The counterbalance of a robot arm is a hydraulic cylinder, and this is its tube. A 56 mm piston with seals and guide rings slides in it. Measured from the rear pivot, an eye has an M68x2 socket with its mouth at 70 mm and its floor at 42 mm. A manifold begins at 340 mm with an M70x2 thread, followed by a plain 66 mm bore that ends at 380 mm; it must be turned square to the eye and then locked by a 12 mm nut on the same thread. Oil at up to 285 bar fills the front, and a disc bursts at 350. The oil pulls eye and manifold apart with 38 kN. The outside is exposed to spray. 4,000 a year are needed.

The seals want a straight, smooth bore, so nothing is welded on: both ends are threaded, and the 56 mm bore is ground in drawn S355 tube.

The outside is 70 mm, a 7 mm wall. At 285 bar the bore sees 130 MPa of hoop stress, and about 155 under the M70 thread. The 38 kN pull is mild: at the 65 mm thread relief by the eye it makes 44 MPa. The M70 thread holds more, 65 kN, because oil also stands between the tube's end and the manifold, out to 66 mm. Over the 22 mm of thread in the manifold that is under 20 MPa of shear.

The M68 end is one step smaller. Its shoulder stays 2 mm clear of the eye, so the tube's end is screwed home on the socket's floor. The M70 thread is 40 mm long: room for the manifold, the lock nut, and some turning to bring the ports square. Ahead of it a plain 66 mm nose, 14 mm long, carries an O-ring groove, to keep oil out of the thread. That groove is the thinnest place, 3.4 mm over the bore, and short enough for the metal beside it to help. Bore chamfers of 1.5 mm guide the seals in.

The O-ring groove is 4.2 mm wide, from 369.6 to 373.8 mm. It takes the 2 mm ring, of NBR 70, and a 1.4 mm back-up ring on the thread's side of it. A groove of 2.8 mm would hold the O-ring alone, but without a back-up ring that is good for about 100 bar, not 285: it would be squeezed into the gap and leak.

The part in FreeCAD (millimetres):

```python
"""Barrel."""

import FreeCAD as App
import Part
from FreeCAD import Vector

CORD = 2
PLAY = 0.04
BARREL_D = 70
BARREL_BORE = 56
BARREL_X = (42, 378)
BARREL_PITCH = 2
EYE_THREAD = (68, 30)
BARREL_NOSE = (66, 14)
BACKUP_T = 1.4  # back-up ring on the thread's side of the O-ring, which alone is good for about 100 bar


def turned(profile):
    """A profile of (radius, z) revolved about z."""
    points = [Vector(r, 0, z) for r, z in profile]
    half = Part.Face(Part.makePolygon(points + points[:1]))
    return half.revolve(Vector(0, 0, 0), Vector(0, 0, 1), 360)


def lands(z, *steps, bore=False, edge=0.5):
    """A profile from z through lands of (diameter, end), with a lead-in chamfer at both ends and on each step higher than the chamfer."""
    points, way = [], -1 if bore else 1
    for k, (d, end) in enumerate(steps):
        low, high = (j in (-1, len(steps)) or way * (d - steps[j][0]) > 2 * edge for j in (k - 1, k + 1))
        points += [(d / 2 - way * edge, z), (d / 2, z + edge)] if low else [(d / 2, z)]
        points += [(d / 2, end - edge), (d / 2 - way * edge, end)] if high else [(d / 2, end)]
        z = end
    return points


def blank(outside, inside, grooves):
    part = turned([*outside, *inside[::-1]])
    for d, z0, z1, mouth in grooves:
        part = part.cut(turned([(d / 2, z0), (mouth / 2, z0), (mouth / 2, z1), (d / 2, z1)]))
    return part.removeSplitter()


THREAD_RELIEF, BARREL_RING_X = 2 * BARREL_PITCH, BARREL_X[1] - BARREL_NOSE[1] / 2 + BACKUP_T
BARREL_STEPS = (BARREL_X[0] + EYE_THREAD[1], BARREL_X[1] - BARREL_NOSE[1])

barrel = blank(
    lands(BARREL_X[0], (EYE_THREAD[0], BARREL_STEPS[0]), (BARREL_D, BARREL_STEPS[1]), (BARREL_NOSE[0] - PLAY, BARREL_X[1]), edge=1),
    lands(BARREL_X[0], (BARREL_BORE, BARREL_X[1]), bore=True, edge=1.5),
    [(EYE_THREAD[0] - 3, BARREL_STEPS[0] - THREAD_RELIEF, BARREL_STEPS[0], EYE_THREAD[0] + 0.2),
     (BARREL_NOSE[0] - 1.6 * CORD, BARREL_RING_X - 0.7 * CORD - BACKUP_T, BARREL_RING_X + 0.7 * CORD, BARREL_NOSE[0] + 1)])

result = barrel
Part.show(result)
```
